A toggle latch on a vacuum chamber's door turns on two brackets, laid back to back. Design the upper one. Positions count from the lever's upright pivot and the plane where they meet.

- The pivot is a 4.95 mm pin, 14 mm outside the door's side edge and 13 mm in front of its face.
- Two M4 button-head screws hold the bracket to the door, 20 and 35 mm inboard and 10 mm up.
- Both brackets enter the lever's 4.3 mm fork. With the lever shut, the fork's floor is 7 mm in front of the pivot.
- Stop the shut lever by its straight rear edge, which lies 19 mm in front and runs from 13 to 36 mm inboard.
- Stop the open lever at 90 degrees, with the fork's floor turned outboard.
- The latch presses the pivot rearwards with 400 N, shared by both brackets.
- 200 a year.

The fork leaves each bracket about 2.1 mm, so I use 1.9 mm sheet. 

The web reaches past the door's edge as an ear round the pivot. At its neck, 10 mm from the pin, it is 13.5 mm deep: 200 x 10 x 6 / (1.9 x 13.5²) = 35 MPa. The ear extends 6.5 mm from the pivot, so the fork's floor passes it with 0.5 mm to spare.

Both stops are cut into the same outline. The web's front edge, 19 mm ahead of the pivot, meets the shut lever. A small heel on the ear, 7 mm outboard, meets the fork's floor at 90 degrees. 

The flange is 29 x 16 mm, which gives the screw heads a flat seat clear of the bend. I laser-cut and bend it from C45, which wears more slowly than mild steel. The inside radius is 3 mm, because this steel cracks in a tight bend.

The part in CadQuery (millimetres):

```python
"""Upper bracket. Two brackets, back to back, are the base of a latch."""

import cadquery as cq

SHEET = 1.9
LATCH_OUT = 14
LATCH_PROUD = 13
LEVER_STOP = 19
FORK_FLOOR = 7
BASE_LENGTH, BASE_FLANGE, BASE_CORNER, BASE_HOLE, BASE_EAR, BASE_HEEL = 29, 16, 4, 4.5, 6.5, 7.5
BASE_BEND, BASE_PIVOT_HOLE = 3, 5.2
BASE_ROOT = LATCH_PROUD - SHEET - BASE_BEND
BASE_SCREWS_X, BASE_SCREW_Z = (-20, -35), 10  # tapped through the door, outside the seal


def bracket_web():
    """Its front edge stops the shut lever, the heel of its ear the open one."""
    right, left = -LATCH_OUT, -LATCH_OUT - BASE_LENGTH
    neck, throat = (right + 4, -BASE_EAR), (right, BASE_ROOT - 1.2)
    web = (
        cq.Workplane("XY")
        .polyline([(left, BASE_ROOT), (left, -LEVER_STOP), (right - 2, -LEVER_STOP), neck, (BASE_EAR, -BASE_EAR),
                   (BASE_EAR, 1), (FORK_FLOOR, BASE_HEEL - 3), (FORK_FLOOR, BASE_HEEL), throat, (right, BASE_ROOT)])
        .close()
        .extrude(SHEET)
    )
    for (x, y), radius in (((BASE_EAR, -BASE_EAR), BASE_EAR), (neck, 3), (throat, 1)):
        web = web.edges(cq.selectors.NearestToPointSelector((x, y, SHEET / 2))).fillet(radius)
    return web


middle = -LATCH_OUT - BASE_LENGTH / 2
angle = (
    cq.Workplane("YZ", origin=(-LATCH_OUT - BASE_LENGTH, 0, 0))
    .polyline([(0, 0), (LATCH_PROUD, 0), (LATCH_PROUD, BASE_FLANGE), (LATCH_PROUD - SHEET, BASE_FLANGE),
               (LATCH_PROUD - SHEET, SHEET), (0, SHEET)])
    .close()
    .extrude(BASE_LENGTH)
    .edges(cq.selectors.NearestToPointSelector((middle, LATCH_PROUD - SHEET, SHEET)))
    .fillet(BASE_BEND)
    .edges(cq.selectors.NearestToPointSelector((middle, LATCH_PROUD, 0)))
    .fillet(BASE_BEND + SHEET)
    .edges("|Y").edges(">Z")
    .fillet(BASE_CORNER)
)

pivot_hole = cq.Workplane("XY").circle(BASE_PIVOT_HOLE / 2).extrude(SHEET)
screw_holes = (
    cq.Workplane("XZ", origin=(0, LATCH_PROUD, 0))
    .pushPoints([(x, BASE_SCREW_Z) for x in BASE_SCREWS_X])
    .circle(BASE_HOLE / 2)
    .extrude(SHEET)
)

result = angle.union(bracket_web()).cut(pivot_hole).cut(screw_holes)
```
